This part is the inner side of a walking-size robot's left shank, from ankle to just below the knee. Heights count from the ankle's pitch axis. All that it meets lies on one flat plane, except the knee's cheek and the 3 mm sheets on the shank's front and back. These sheets lie against its edges from 93 mm up, 54 mm apart.

- At the axis: a 17 × 30 × 7 mm ball bearing on a sliding stub. Hold its outer ring, with the bearing standing 0.5 mm proud toward the leg.
- At 120 mm: the end of a servo motor, 54 mm square, with four M3 threads on a 36 mm square.
- At 213 and 237 mm: M4 threads in the shank's top frame, 18 mm to each side. The frame ends at 245 mm. The knee's cheek lies on your outer face there.
- At 182 mm: two leads pass through, 11 mm to each side, in bushes for 16 mm holes.

In a deep crouch the ankle's fork crosses the front edge between 58 and 69 mm, and comes within 6 mm of the centre line. The bearing can push 1.43 kN forward or back. Two a year.

One plate can reach all four interfaces, so a single piece ties the bearing to the motor and the knee. It doesn't align them: its holes leave the motor's screws 0.2 mm of play each way, so the bearing must be on its stub before they are tightened. It is 8 mm 6061-T6, milled, 54 mm wide and 272 mm long with its round end.

The bearing seat is 29.988 mm and 6.5 mm deep, with a 26 mm window that leaves a lip behind the ring. M3 and M4 clearance holes follow the motor and the frame, and two 16 mm holes take the bushes.

The ankle's fork decides the outline. A scoop 24 mm deep is cut into the front edge, with its floor from about 52 to 70 mm, 3 mm in front of the centre line. Its inner corners have an 8 mm radius to spread the stress.

That leaves 30 mm of width, the weakest place. With 1.43 kN at the bearing, the stress at 70 mm is 1,430 × 70/(8 × 30²/6) = 83 MPa, about a third of the alloy's yield strength.

CAD program (CadQuery, mm):

```python
"""Left shank idler plate. The shank's whole inner side; the scoop in its front clears the ankle's fork.

The ankle's pitch axis is z. Heights run along x, the leg's front is -y, and z = 0 lies on motor and frame.
"""

import cadquery as cq

CLEAR = {3: 3.4, 4: 4.5}
HALF, ROW = 54 / 2, 18
BELT_SPAN = 120
PLATE = 8
LEAD_IN = 0.5
IDLER_OD, IDLER_SUNK, IDLER_WINDOW = 30, 6.5, 26  # ball bearing, its seat's depth and window; 6903 with C3 clearance
SEAT_TIGHT = 0.012
BUSH_HOLE = 16
SHANK_TOP = 245
SHANK_BOLTS = [(x, z) for x in (-18, 18) for z in (213, 237)]
SHANK_WAY_Z, SHANK_WAY_XS = 182, (-11, 11)
SCOOP = (48, 76, 24)  # from, to, depth


def motor_end_holes():
    return [(BELT_SPAN + x, y) for x in (-ROW, ROW) for y in (-ROW, ROW)]


scoop = (
    cq.Sketch()
    .polygon([
        (SCOOP[0] - HALF, -HALF - 6),
        (SCOOP[1] + 8, -HALF - 6),
        (SCOOP[1], SCOOP[2] - HALF),
        (SCOOP[0], SCOOP[2] - HALF),
        (SCOOP[0] - HALF, -HALF - 6),
    ])
    .vertices(">Y")
    .fillet(8)
    .reset()
)

plate = (
    cq.Workplane("XY")
    .moveTo(0, -HALF)
    .lineTo(SHANK_TOP, -HALF)
    .lineTo(SHANK_TOP, HALF)
    .lineTo(0, HALF)
    .threePointArc((-HALF, 0), (0, -HALF))
    .close()
    .extrude(PLATE)
    .cut(cq.Workplane("XY").placeSketch(scoop).extrude(PLATE))
)

# the idler's seat, with its lead-in
plate = (
    plate.faces("<Z")
    .workplane(origin=(0, 0, 0))
    .cboreHole(IDLER_WINDOW, IDLER_OD - SEAT_TIGHT, IDLER_SUNK)
    .faces("<Z")
    .edges(cq.selectors.NearestToPointSelector((0, 0, 0)))
    .chamfer(LEAD_IN)
)

plate = (
    plate.faces(">Z")
    .workplane(origin=(0, 0, 0))
    .pushPoints(motor_end_holes())
    .hole(CLEAR[3])
    .pushPoints([(z, x) for x, z in SHANK_BOLTS])
    .hole(CLEAR[4])
    .pushPoints([(SHANK_WAY_Z, x) for x in SHANK_WAY_XS])
    .hole(BUSH_HOLE)
)

result = plate
```
